- End wall of a deck that moves 50 mm each way over a lift platform. The deck is 1,320 mm wide.
- Datum: the deck's top face and its middle.
- Two M10 bolts stand fixed in the platform, 47 mm down and 456 mm each way when the deck is central. They have 30 mm washers outside and must never stop the deck's travel.
- A hand screw, M10, sits in the middle at 47 mm down. It presses on the platform's end, 5 mm behind this part, with 1.5 kN to lock the deck.
- The platform's top is 24 mm down; the gap above it should be hidden.
- People lean and brush against this wall.
- Quantity: 24 a year.

One strip of S235 can hide the gap, keep the deck from lifting off and hold the clamp. It is 1,320 x 80 x 10 mm, laser-cut and welded to the deck.

Two slots, 113 x 13 mm, let the bolts pass. With the deck at 50 mm, a 10 mm bolt still has 1.5 mm to the slot's end, so the bolts only hold the deck down. The 30 mm washers cover the 13 mm slots well. Below the slots 26.5 mm of plate remains.

The hand screw runs in an M10 thread in the middle. The 10 mm thickness gives it more than six threads, so no nut has to be welded on.

The upper corners have a 5 mm radius, and the outer top and side edges are rounded to 4 mm on the mill, since people touch them.

CAD program (CadQuery, mm):

```python
"""End skirt. The origin is the middle of its inner face, 40 mm below the deck's top; y points up and z outward."""

import cadquery as cq

RAIL_TOP = 22  # heights count from 22 mm below the top of the rails under the lift; only their differences matter here
CHASSIS_Z = RAIL_TOP + 240
CORNER_R, EDGE_R = 5, 4  # rounded corners and edges
PLATFORM_Z = CHASSIS_Z + 236
YOKE_OUT = 12
WEAR_STRIP = (60, 6)
DECK_W = 1320
DECK_T = 6
SKIRT_H = 80
END_SKIRT_T = 10
DECK_Z = PLATFORM_Z + YOKE_OUT + WEAR_STRIP[1] + DECK_T
SKIRT_Z = DECK_Z - SKIRT_H / 2
SHIFT = 50
GUIDE_X = 456
GUIDE_Z = PLATFORM_Z - 23
GUIDE_SLOT = 13
SIDES = (1, -1)

skirt = (
    cq.Workplane("XY")
    .rect(DECK_W, SKIRT_H)
    .extrude(END_SKIRT_T)
    .edges("|Z and >Y")
    .fillet(CORNER_R)
    .faces(">Z")
    .edges("not <Y")
    .fillet(EDGE_R)
    .faces(">Z")
    .workplane(origin=(0, 0, 0))
    .pushPoints([(s * GUIDE_X, GUIDE_Z - SKIRT_Z) for s in SIDES])
    .slot2D(2 * SHIFT + GUIDE_SLOT, GUIDE_SLOT)
    .cutThruAll()
    .pushPoints([(0, GUIDE_Z - SKIRT_Z)])
    .hole(10)  # M10
)

result = skirt
```
